Front shell of a toy robot's head, 100,000 a year. It carries the face and, with a rear shell, traps ears and neck. Datum: midway between the ears, z up, front -y.

- Rear shell: seam at y = 0, an oval 114.6 wide, 51 above and 42.5 below the datum. Its 2.3 mm screws arrive at y = -11, at (±22, 28) and (±22, -21).
- Ears, on the x axis: 39.5 mm across, with a 43.4 mm flange 1.5 thick starting 45.5 out, and a notch 1.8 wide facing forward.
- Neck, on the z axis: 45 mm across, with a 50 mm flange 1.5 thick, underside at z = -31.5, and a notch 3.3 wide facing forward.
- Face ring: bears at y = -29. Its 4 mm bosses reach back to y = -25.5 at (±35, 26.9) and (±36.4, -24.4), for 2 mm screws from inside.
- Display, 74 x 30 mm, centred at z = 5.4, enters from the front.
- Neither neck nor ears may turn in the head.
- Tugs of 30 N between head and neck.

Ears and neck are trapped in the seam, so they need no screws of their own here. Round each one stand seven ribs: six are slotted for its flange, and the middle one enters the notch as a key. Should this shell take the whole 30 N tug at the neck, each slotted rib sees 5 N.

The shell is moulded in ABS with a 2.2 mm wall. The ribs rise along the mould's opening direction, so their slots and the half-round openings come off the core without slides.

The front is flat at y = -29 to seat the face ring. Four cups with 1.5 mm floors take the ring's bosses and place it, and the screws stay inside. An opening of 75.5 x 31.5 mm lets the display in from the front.

Four bosses start at y = -11 for the closing screws, and a 1.5 mm tongue keeps the seam flush.

CAD program (CadQuery, mm):

```python
"""Head front."""

import math
import cadquery as cq

WALL = 2.2
THIN = 1.5
RIB = 1.1
STOUT_RIB = 1.3
DRAFT = 0.6
PLAY = 0.15
LIP_H, LIP_IN = 1.5, 1.15  # tongue on a seam: its height, and how far it lies under the skin
PILOT_D = 1.84
BOSS_D = 4.8
SMALL_CLEAR_D = 2.3
SMALL_BOSS_D = 4
HEAD_Z = 169
NECK_D, NECK_FLANGE_D, NECK_FLANGE_Z = 45, 50, 137.5
NECK_KEY_T = 2.6
CLASP_AT, CLASP_H, CLASP_BACK = (5.5, 10.5, 15.5), 21, 7  # the ribs that carry neck and ears
HEAD_OVAL, FACE_OVAL = (57.3, 51, 42.5, 2.25, 2.3), (48.4, 44.8, 39.2, 2.05, 2.35)
RIM_OVAL, VISOR_OVAL = (47.3, 43.8, 38.2, 2.05, 2.35), (43.2, 39.3, 34, 2.05, 2.35)
BROW = ((0, 0), (6, 0.035), (12, 0.125), (18, 0.3), (24, 0.6), (29, 1))  # depth, and share of the way from the head's oval to the face's
FACE_Y = -29
RIM_SCREW_ANGLES, RIM_BOSS_L = (40, 140, 220, 320), 3.5
HEAD_SCREWS, HEAD_SCREW_Y = ((22, 28), (22, -21)), -11
EYE_Z = 5.4
FACE_BOARD = (74, 30)
EAR_D = 39.5
EAR_ROOT = 45.5
EAR_FLANGE_D = 43.4
SIDES = (1, -1)


def sin(degrees):
    return math.sin(math.radians(degrees))


def cos(degrees):
    return math.cos(math.radians(degrees))


def tan(degrees):
    return math.tan(math.radians(degrees))


def pairs(*points):
    return [(side * x, z) for x, z in points for side in SIDES]


def posts(points, y, d, length, draft=DRAFT):
    """Round bosses or core pins toward the face: d across at their free end, growing with the draft toward their root."""
    return cq.Workplane("XZ", origin=(0, y, 0)).pushPoints(points).circle(d / 2).extrude(length, taper=-draft)


def between(a, b, share):
    return tuple(u + (v - u) * share for u, v in zip(a, b))


def grown(size, by):
    return (size[0] + by, size[1] + by, size[2] + by, *size[3:])


def on_oval(size, angle):
    high, full = (size[1], size[3]) if sin(angle) > 0 else (size[2], size[4])
    r = (abs(cos(angle)) ** full + abs(sin(angle)) ** full) ** (-1 / full)
    return size[0] * r * cos(angle), high * r * sin(angle)


def oval(size, y):
    points = [cq.Vector(x, y, z) for angle in range(-90, 270, 15) for x, z in [on_oval(size, angle)]]
    edge = cq.Edge.makeSpline(points, periodic=True, parameters=[float(k) for k in range(len(points) + 1)])
    return cq.Wire.assembleEdges([edge])


def head_skin(inset=0.0):
    """The front half of the head as a solid, that far under its skin."""
    rows = []
    for k, (depth, share) in enumerate(BROW):
        (d0, s0), (d1, s1) = BROW[max(k - 1, 0)], BROW[min(k + 1, len(BROW) - 1)]
        slopes = [(a - b) * (s1 - s0) / (d1 - d0) for a, b in zip(HEAD_OVAL[:3], FACE_OVAL[:3])]
        size = between(HEAD_OVAL, FACE_OVAL, share)
        rows.append(oval((*(v - inset * math.hypot(1, s) for v, s in zip(size, slopes)), *size[3:]), -depth))
    skin = cq.Workplane(obj=cq.Solid.makeLoft(rows))
    if not inset:
        return skin
    limits = cq.Workplane(origin=(0, FACE_Y + inset, 0)).box(140, 1 - FACE_Y - inset, 140, centered=(True, False, True))
    return skin.intersect(limits)


RIM_SCREWS = [on_oval(between(RIM_OVAL, VISOR_OVAL, 0.5), angle) for angle in RIM_SCREW_ANGLES]


def clasps(place, d, flange_d, low, high, key):
    """Seven ribs round a flange between low and high on a z axis: six are slotted for it, the middle one is its key."""
    back, hook, root, neck = low - CLASP_BACK - 1, d / 2 - THIN, flange_d / 2 + PLAY, d / 2 + PLAY
    slot = (
        cq.Workplane("XZ")
        .polyline([(0, back), (hook, back), (hook, low - 0.16), (root, low - 0.08), (root, high + 0.08), (neck, high + 0.13), (neck, low + 30), (0, low + 30)])
        .close()
        .revolve(360, (0, 0, 0), (0, 1, 0))
    )
    length = 32
    grow = length * tan(DRAFT)
    plane = cq.Plane(origin=(8, 0, low - CLASP_BACK + CLASP_H / 2), xDir=(0, 1, 0), normal=(0, 0, -1))

    def ribs(at, thick):
        return (
            cq.Workplane(plane)
            .pushPoints([(y, 0) for y in at])
            .wedge(thick, length, CLASP_H, -grow, -grow, thick + grow, CLASP_H + grow, centered=(True, False, True))
        )

    slotted = ribs([hand * y for y in CLASP_AT for hand in SIDES], STOUT_RIB).cut(slot)
    middle = ribs([0], key).cut(cq.Workplane(origin=(0, 0, back)).circle(neck).extrude(40))
    return cq.Workplane(obj=slotted.union(middle).val().moved(place))


def head_clasps():
    neck = cq.Location(cq.Plane(origin=(0, 0, NECK_FLANGE_Z + THIN - HEAD_Z), xDir=(0, -1, 0), normal=(0, 0, -1)))
    ribs = clasps(neck, NECK_D, NECK_FLANGE_D, 0, THIN, NECK_KEY_T)
    for hand in SIDES:
        ear = cq.Location(cq.Plane(origin=(0, 0, 0), xDir=(0, -1, 0), normal=(hand, 0, 0)))
        ribs = ribs.union(clasps(ear, EAR_D, EAR_FLANGE_D, EAR_ROOT, EAR_ROOT + THIN, RIB))
    return ribs


def rim_cups(d, start):
    return posts(RIM_SCREWS, start, d, start - FACE_Y + 1)


shell = head_skin().cut(head_skin(WALL))

tongue = cq.Solid.extrudeLinear(
    oval(grown(HEAD_OVAL, -LIP_IN), -0.3),
    [oval(grown(HEAD_OVAL, 0.1 - WALL), -0.3)],
    cq.Vector(0, LIP_H + 0.3, 0),
)
shell = shell.union(cq.Workplane(obj=tongue))

# Bosses and ribs, cut off where they would break through the skin
features = (
    posts(pairs(*HEAD_SCREWS), HEAD_SCREW_Y, BOSS_D, 20)
    .union(head_clasps())
    .union(rim_cups(SMALL_BOSS_D + 2.7, FACE_Y + RIM_BOSS_L + THIN))
)
shell = shell.union(features.intersect(head_skin(0.5)))

# The holes for ears and neck, half in each shell
shell = shell.cut(cq.Workplane(origin=(0, 0, NECK_FLANGE_Z - HEAD_Z)).circle(NECK_D / 2 + PLAY).extrude(-50))
for hand in SIDES:
    shell = shell.cut(cq.Workplane("YZ", origin=(hand * (EAR_ROOT + 1), 0, 0)).circle(EAR_D / 2 + PLAY).extrude(hand * 50))

# Screw holes
shell = shell.cut(rim_cups(SMALL_BOSS_D + 0.3, FACE_Y + RIM_BOSS_L))
shell = shell.cut(
    cq.Workplane("XZ", origin=(0, FACE_Y, 0)).pushPoints(RIM_SCREWS).circle(SMALL_CLEAR_D / 2).extrude(-(RIM_BOSS_L + THIN))
)
shell = shell.cut(posts(pairs(*HEAD_SCREWS), HEAD_SCREW_Y, PILOT_D, 10, -DRAFT))

# Opening for the face board
opening = cq.Sketch().rect(FACE_BOARD[0] + 1.5, FACE_BOARD[1] + 1.5).vertices().fillet(3)
shell = shell.cut(
    cq.Workplane(cq.Plane(origin=(0, FACE_Y - 1, EYE_Z), xDir=(1, 0, 0), normal=(0, 1, 0)))
    .placeSketch(opening)
    .extrude(WALL + 2, taper=-DRAFT)
)

result = shell
```
